Fixed part of a small brushless outrunner that drives a propeller. Heights are from the mounting face, in mm.

- Mounting: four M3 × 8 screws from below, through 4.5 mm of arm and washer, at 45, 135, 225 and 315 degrees, on radii 8, 9.5, 8 and 9.5.
- Stator: bore 9, height 4, lower face at 6. Its coils reach down to 4.5. It passes on 0.083 N m.
- Two bearings, 3 × 7 × 3, one flush with the mounting face and one with its top at 12.5. The lower one carries 8 N upward.
- A rotor 27.9 across turns round the stator with an air gap of 0.25; its lower edge is at 4.6.
- Three phase leads in a flat sleeve, 7 × 2.8, leave sideways along the arm, at 180 degrees.
- The coils need cooling air. Outdoor use, damp grass.

We need 8,000 a year.

The 0.25 mm air gap rules this part: the stator's seat and both bearing seats must share one axis. They are turned in one chucking, the lower bearing's seat with a hooked tool through the narrower bore, from 6061-T6 bar, which is light and carries the coils' heat away. The foot is then milled and tapped, and the part anodised.

The tube is 9 mm outside, less 0.03 mm for adhesive, and leaves 1 mm of wall round the bearings. A 10.6 mm shoulder sets the stator at 6 mm. The bond carries 0.083 N m / 4.5 mm = 18 N over 113 mm², so glue is enough. Between the bearings the bore narrows to 6 mm; the lower bearing pushes up against that step.

The foot is 3.9 mm thick. The screws get 3.5 mm of thread and stay clear of the coils, and the rotor runs 0.7 mm above it. Four vents, 8 mm wide, open to the side 3.1 mm high; one of them lets the leads out.

CAD program (FreeCAD, mm):

```python
"""Motor base."""

from math import cos, radians, sin

import FreeCAD as App
import Part
from FreeCAD import Vector

MOTOR_D = 27.9
BASE_EDGE = 0.4
BASE_T, BASE_VENTS, BASE_VENT_W, BASE_VENT_H, BASE_VENT_R, BASE_VENT_CORNER = 3.9, 4, 8, 3.1, (7.1, 12.1), 2
FOOT_RADII = (8, 9.5)  # standard 16 x 19 cross of M3 holes
FOOT_HOLES = [(FOOT_RADII[k % 2] * cos(radians(45 + 90 * k)), FOOT_RADII[k % 2] * sin(radians(45 + 90 * k))) for k in range(4)]
TUBE_D, TUBE_GLUE, TUBE_TOP, TUBE_SHOULDER_D, TUBE_BORE = 9, 0.03, 12.5, 10.6, 6
BEARING_D = 7
BEARING_W = 3
BEARING_PRESS = 0.008
STATOR_Z = 6
LEAD_IN = 0.3


def vents(length, height):
    """Ring of vents with rounded corners, from the inner vent radius outwards."""
    box = Part.makeBox(length, BASE_VENT_W, height, Vector(inner, -BASE_VENT_W / 2, 0))
    upright = [e for e in box.Edges if e.BoundBox.ZLength > height / 2]
    vent = box.makeFillet(BASE_VENT_CORNER, upright)
    return [vent.rotated(Vector(0, 0, 0), Vector(0, 0, 1), k * 360 / BASE_VENTS) for k in range(BASE_VENTS)]


inner, outer = BASE_VENT_R
seat, tube, top_seat = (BEARING_D - BEARING_PRESS) / 2, (TUBE_D - TUBE_GLUE) / 2, TUBE_TOP - BEARING_W
profile = [(seat + LEAD_IN, 0), (MOTOR_D / 2, 0), (MOTOR_D / 2, BASE_T - BASE_EDGE), (MOTOR_D / 2 - BASE_EDGE, BASE_T),
           (TUBE_SHOULDER_D / 2, BASE_T), (TUBE_SHOULDER_D / 2, STATOR_Z),
           (tube, STATOR_Z), (tube, TUBE_TOP - LEAD_IN), (tube - LEAD_IN, TUBE_TOP), (seat + LEAD_IN, TUBE_TOP), (seat, TUBE_TOP - LEAD_IN),
           (seat, top_seat), (TUBE_BORE / 2, top_seat), (TUBE_BORE / 2, BEARING_W), (seat, BEARING_W), (seat, LEAD_IN)]
points = [Vector(r, 0, z) for r, z in profile]
base = Part.Face(Part.makePolygon(points + points[:1])).revolve(Vector(0, 0, 0), Vector(0, 0, 1), 360)

# four vents; the leads leave by the one at 180 degrees
for vent in vents(12, BASE_VENT_H):
    base = base.cut(vent)
for vent in vents(outer - inner, BASE_T):
    base = base.cut(vent)
for x, y in FOOT_HOLES:
    base = base.cut(Part.makeCylinder(1.5, BASE_T, Vector(x, y, 0)))

result = base.removeSplitter()
Part.show(result)
```
